- Closes the side of a motor box on a robot's elbow; a fitter takes it off to reach the motor's plugs.
- The opening is 64 wide and 66 high. Datum: its middle. The milled face round it runs 49 forward, 48 back, and 54 up and down.
- The face has four M4 threads, 24 to each side and 42 above and below. Its two front corners are rounded to 23.
- Foam lies between, 1.5 thick, to be squeezed to 1. Washers 1 thick round the screws set that squeeze.
- No load but the foam and a knock from a tool.
- Must keep out dust and splashes to IP54.
- 3,000 a year.

Sealing asks for a flat plate that stays flat between its screws. The longest span is 84 mm, and 2.5 mm steel is stiff enough for soft foam over that distance. A flat DC01 blank from the laser needs no tool, and no bend that could warp the sealing face.

I make it 94 × 104 mm, 1 to 2 mm inside the milled face all round, so that it never overhangs and small errors in the casting don't show. It overlaps the face by 15 mm beside the opening and by 19 mm above and below it, which leaves room for broad foam. The corners have a 20 mm radius, to follow the box's front corners; all four are alike, so the lid fits either way round.

Four 4.5 mm holes take the M4 screws with some play. The edges are tumbled before powder coating, so that the coat covers them and a bare hand can hold the lid.

The part in CadQuery (millimetres):

```python
"""Box lid."""

import cadquery as cq

CLEAR = {3: 3.4, 4: 4.5, 5: 5.5, 6: 6.6, 8: 9, 10: 11}
BOX_HALF = 54
LID_SCREWS = [(x, z) for x in (-24, 24) for z in (-42, 42)]
PLATE_SHEET = 2.5

result = (
    cq.Workplane("XY")
    .rect(2 * 47, 2 * (BOX_HALF - 2))
    .extrude(PLATE_SHEET)
    .edges("|Z")
    .fillet(20)
    .cut(
        cq.Workplane("XY")
        .pushPoints(LID_SCREWS)
        .circle(CLEAR[4] / 2)
        .extrude(PLATE_SHEET)
    )
)
```
